Between an extinguisher tank's neck and its discharge valve we need one fitting that also gives the crew somewhere to fill the tank and read its pressure. It flies on a drone; 500 a year.

The neck above is steel with an M30 × 1.5 internal thread, 18 mm long, and seals on a copper ring 30 × 36 × 1.5 mm. The valve below has a G1/2 internal thread 14 mm deep, a 12 mm bore, and seals on a copper ring 21 × 26 × 1.5 mm. The two ring seats should be 24 mm apart, to keep the valve and hose off the ground. A charging valve and a gauge, both M10 × 1 and set in sealant, go in at the side, at right angles to each other.

Dry powder runs down through it in nitrogen at 12 bar; proof is 21. It must be tightened with a spanner. Rain, and powder residue that holds moisture.

With four threads in one small body, free-cutting C360 brass earns its price: it turns fast and doesn't rust under damp powder.

The bore is 12 mm, the same as the valve's, so powder meets no narrowing. At the top it opens to 20 mm as a funnel. Above the upper seat stands the M30 thread, with an undercut below it. Under the lower seat are a second undercut and the G1/2 thread. A 1 mm land beside each seat centres its copper ring.

A 40 mm collar, 6 mm thick, carries the upper ring and has two flats 36 mm apart for the spanner. Below it the body is 30 mm across. Both side ports enter 15 mm under the upper seat and break into the bore above the valve, so gauge and charging valve see the tank while the valve is shut.

The thinnest neck, 18 mm over a 12 mm bore, has 141 mm². At proof the valve's thread pulls with 730 N, or 5 MPa.

The model, in CadQuery:

```python
"""Valve adapter."""

import cadquery as cq

PITCH = 1  # M10 x 1 for the ports

G_HALF = 20.955
ADAPTER_L, PORT_Z, PORT_FACE = 24, -15, 15
ADAPTER_UP, ADAPTER_DOWN, ADAPTER_FLATS = (4, 19), (-28, -38), 36  # its two threads; a land before each shoulder centres the sealing ring
ADAPTER = [(6, ADAPTER_DOWN[1]), (9.3, ADAPTER_DOWN[1]), (G_HALF / 2, ADAPTER_DOWN[1] + 1.2), (G_HALF / 2, ADAPTER_DOWN[0]), (9, ADAPTER_DOWN[0]), (9, -ADAPTER_L - 1),
           (G_HALF / 2, -ADAPTER_L - 1), (G_HALF / 2, -ADAPTER_L), (PORT_FACE, -ADAPTER_L), (PORT_FACE, -6), (20, -6), (20, 0), (15, 0), (15, 1), (13.8, 1), (13.8, ADAPTER_UP[0]),
           (15, ADAPTER_UP[0]), (15, ADAPTER_UP[1] - 1), (14, ADAPTER_UP[1]), (10, ADAPTER_UP[1]), (6, 9)]
PORT_D, PORT_DEPTH = 10, 8

adapter = cq.Workplane("XZ").polyline(ADAPTER).close().revolve(360, (0, 0), (0, 1))
adapter = adapter.intersect(cq.Workplane("XY").box(ADAPTER_FLATS, 2 * ADAPTER_FLATS, 100))  # spanner flats

for x, y in ((1, 0), (0, 1)):
    port = cq.Plane(origin=(PORT_FACE * x, PORT_FACE * y, PORT_Z), xDir=(0, 0, 1), normal=(-x, -y, 0))
    adapter = adapter.cut(cq.Workplane(port).circle(PORT_D / 2).extrude(PORT_DEPTH))
    adapter = adapter.cut(cq.Workplane(port).circle((PORT_D - PITCH) / 2).extrude(PORT_DEPTH + 3 * PITCH))

result = adapter
```
